A model aircraft's nose wheel is steered by a servo through a push rod. This part turns the wheel's upright shaft.

Heights in mm above ground, on the steering axis:

- The shaft is 6 mm steel and ends at 155.5. It has a 2 mm cross hole at 143 for a spring pin, which runs fore and aft when the wheel points straight ahead.
- The bearing block's top face is at 136. The part rests over it and keeps the shaft from dropping out.
- The rod is 2.5 mm wire. It runs fore and aft with its middle at 149.3, and its end is bent up through the part, with a push-on washer above.
- The servo gives 0.42 N m on a 26 mm arm. Wheel and servo must turn through equal angles, ±25°.
- An upright plate stands 8 mm beside the axis, on the side away from the rod.
- In a hard landing shaft and part rise 6 mm together.

Two a year, used on dusty tarmac.

Equal angles call for equal arms, so the rod's hole is 26 mm from the axis. The rod pushes with 0.42 / 0.026 = 16 N, which nylon takes easily. Two pieces a year justify no mould, and a hub with an arm and a web would be fiddly to mill, so it is sintered PA12.

The hub is 14 mm across, which clears the plate by 1 mm, and fills the height from 0.2 mm above the block to the shaft's end. Its bore is reamed to 6.1 mm. A clamp could slip on a smooth shaft, so the spring pin carries the torque through a 2 mm cross hole.

The arm is only 2 mm thick, at the very top, so that the wire's bent end passes through it and the rod runs clear below. A 4 mm web under the arm stiffens it against bending up and down. It stops 5 mm short of the hole's centre, out of the rod's way. The hole is 2.7 mm, loose enough for the rod to tilt when the shaft rises.

CAD program (CadQuery, mm):

```python
"""Tiller. z is the steering axis; a cross pin carries the torque."""

import cadquery as cq

ARM_L, ARM_T, ARM_Z = 26, 2, 12.5  # arm's length, thickness and how far its middle lies below TRAY_Z, the underside of the servo's tray
ROD_HOLE = 2.7
TRAY_Z = 167
AXLE = 6
BLOCK_Z = (100, 136)
BLOCK_D = 14
TILLER_PIN_Z = 143
TILLER_PIN = 2
AXLE_BORE = AXLE + 0.1
LEG_TOP = TRAY_Z - ARM_Z + ARM_T / 2

arm = (
    cq.Workplane("XY", origin=(0, 0, LEG_TOP - ARM_T))
    .polyline([(0, -5.5), (ARM_L, -3.2), (ARM_L, 3.2), (0, 5.5)])
    .close()
    .extrude(ARM_T)
    .moveTo(ARM_L, 0)
    .circle(3.6)
    .extrude(ARM_T)
    .cut(cq.Workplane("XY", origin=(ARM_L, 0, LEG_TOP - ARM_T)).circle(ROD_HOLE / 2).extrude(ARM_T))
)
gusset = (
    cq.Workplane("XZ")
    .polyline([(0, LEG_TOP - 1), (0, LEG_TOP - 13), (ARM_L - 5, LEG_TOP - ARM_T - 1), (ARM_L - 5, LEG_TOP - 1)])
    .close()
    .extrude(2, both=True)
)
block = (
    cq.Workplane("XY", origin=(0, 0, BLOCK_Z[1] + 0.2))
    .circle(BLOCK_D / 2)
    .extrude(LEG_TOP - BLOCK_Z[1] - 0.2)
)
bore = cq.Workplane("XY").circle(AXLE_BORE / 2).extrude(LEG_TOP)
pin = cq.Workplane("XZ", origin=(0, 0, TILLER_PIN_Z)).circle(TILLER_PIN / 2).extrude(BLOCK_D, both=True)

result = arm.union(gusset).union(block).cut(bore).cut(pin)
```
